At its free end, a floor robot's brush turns on a 3 mm steel pin with a 3 x 7 x 3 mm ball bearing. This part holds the bearing in the brush tunnel's end wall, and comes out with the brush when the owner cleans it. Take the wall's inner face as zero. The brush ends 3 mm inboard, and the pin ends 1.5 mm outboard. The wall has a slot, open toward the floor, whose top lies 5.7 mm above the pin's axis and is rounded by two corners of 5.6 mm radius that all but meet; at the pin's height it is 11.9 mm wide, and it is free to 4 mm outboard. A post on the brush guard supports the part from below. It carries up to 3 N at 1,300 rpm, amid hair and fine dust. One goes into each of 300,000 robots a year.

Hair kills this bearing, so the part is a closed cup that opens only toward the brush. On that side 1.4 mm stays open between cup and brush, and hair and dust still reach the bearing. They would get into a plain 683, so it is a 683-2RS, with rubber seals on both sides, in the same 3 x 7 x 3 mm; hair wound on the pin is picked off when the brush is out. Its body is 11.3 mm across, and the whole cup is 5 mm long. It slips up into the slot and fills its round top, and the end is closed by 1.2 mm.

The bearing is pressed into a seat 0.06 mm under its size and 3 mm deep, with a lead-in. Beyond it the bore shrinks to 5.2 mm, which gives the outer ring a shoulder and leaves the pin's end 0.7 mm of air.

A flange 15 mm across and 1.4 mm thick stays inside the tunnel, between wall and brush. It keeps the cup from leaving through the slot and covers the gap above and beside it. From 4.4 mm below the pin's axis the slot is wider than the flange, and stays open on either side of the post; the cup itself is closed there. Nylon holds a press fit without cracking and stands the rubbing when the cup is pushed in and out. The mould parts at the flange, so it needs no slide.

CAD program (CadQuery, mm):

```python
"""Idle cap, about the pin's axis. z = 0 is its open face, 1.6 mm inboard of the wall's inner face; +z points outboard."""

import cadquery as cq

LEAD_IN = 0.4
JOURNAL_GRIP = 0.06

cap = (
    cq.Workplane("XZ")
    .polyline([(2.6, 0), (7.5, 0), (7.5, 1.4), (5.65, 1.4), (5.6, 5), (0, 5), (0, 3.8), (2.6, 3.8)])
    .close()
    .revolve(360, (0, 0, 0), (0, 1, 0))
)

# bearing 683-2RS, sealed against hair and dust
cap = cap.cut(cq.Workplane("XY").circle((7 - JOURNAL_GRIP) / 2).extrude(3))
cap = cap.faces("<Z").edges(cq.selectors.RadiusNthSelector(0)).chamfer(LEAD_IN)

result = cap
```
